A 2.3 kg battery stands in a channel between two shelves of a mobile robot and sticks up above them. It needs a hold-down that a technician can take off with one hex key.

Heights are from the shelves' top, widths from the centre plane.

- Battery: 119 mm wide, top at 48 mm. The channel between the shelves is 128 mm wide.
- A foam pad, 70 x 30 x 4 mm, goes between battery and hold-down and is to be squeezed to 3 mm.
- Four M4 nuts under the shelves, at ±81 mm, in pairs 16 mm apart along the robot.
- The battery's handle starts 19 mm behind the line midway between the paired nuts.
- A sensor housing hangs down to 61 mm, screw heads included.
- Design load: 70 N upward, a 3 g jolt.
- Indoors, -10 to +60 C. 200 a year.

A strip folded into a bridge does the job in one piece: 5052-H32, 2 mm thick, laser cut, folded four times and anodised. This alloy folds at an inside radius of one thickness.

The top's underside lies 51 mm above the shelves: 48 mm of battery and 3 mm of squeezed foam. Its upper face at 53 mm stays 8 mm below the sensor housing. The legs are 128 mm apart inside, 4.5 mm clear of the battery on each side.

At 32 mm wide it covers the 30 mm pad and ends 3 mm before the handle, so the handle stays free.

With 70 N at mid-span, 70 x 130/4 = 2,275 N mm on a section 32 x 2 mm gives 107 MPa, against a yield near 190.

The feet reach ±89 mm. Their holes are 5.5 mm for M4 screws; the 1.5 mm of play takes up folding errors.

CAD program (build123d, mm):

```python
"""Battery strap. z = 0 lies on the shelves."""

import math
from build123d import *

SIDES = (1, -1)
GROUND_GAP = 22
FRAME_T = 2.5
FLOOR_Z = GROUND_GAP + FRAME_T
TUNNEL_X, SHELF_UNDER_Z = 64, 125
SHELF_Z = SHELF_UNDER_Z + FRAME_T
PAD_SET = 3
BATTERY_H = 148
BATTERY_Z = FLOOR_Z + PAD_SET
STRAP_Y, STRAP_W, STRAP_T, STRAP_FOOT_X, SHELF_SCREW_X = -181, 32, 2, 89, 81
STRAP_Z = BATTERY_Z + BATTERY_H + PAD_SET
STRAP_SCREWS = [(s * SHELF_SCREW_X, STRAP_Y + e * 8) for s in SIDES for e in SIDES]


def both_halves(edge):
    """An outline from its +x half."""
    return edge + [(-x, y) for x, y in reversed(edge)]


def bent(line, thickness, plane):
    """The section of a folded sheet about its middle line, with an inside radius of one thickness."""
    with BuildSketch(plane) as strip:
        with BuildLine():
            FilletPolyline(*line, radius=1.5 * thickness)
            offset(amount=thickness / 2, side=Side.BOTH, kind=Kind.ARC)
        make_face()
        for end, before in ((line[0], line[1]), (line[-1], line[-2])):
            angle = math.degrees(math.atan2(end[1] - before[1], end[0] - before[0]))
            with Locations(Location(end, angle)):
                Rectangle(thickness, 1.2 * thickness, align=(Align.MIN, Align.CENTER), mode=Mode.SUBTRACT)
    return strip.sketch


t, high = STRAP_T, STRAP_Z - SHELF_Z
line = both_halves([(STRAP_FOOT_X, t / 2), (TUNNEL_X + t / 2, t / 2), (TUNNEL_X + t / 2, high + t / 2)])
with BuildPart() as strap:
    extrude(bent(line, t, Plane.XZ), STRAP_W / 2, both=True)
    with Locations(*[(x, y - STRAP_Y) for x, y in STRAP_SCREWS]):
        Hole(5.5 / 2)

result = strap.part
```
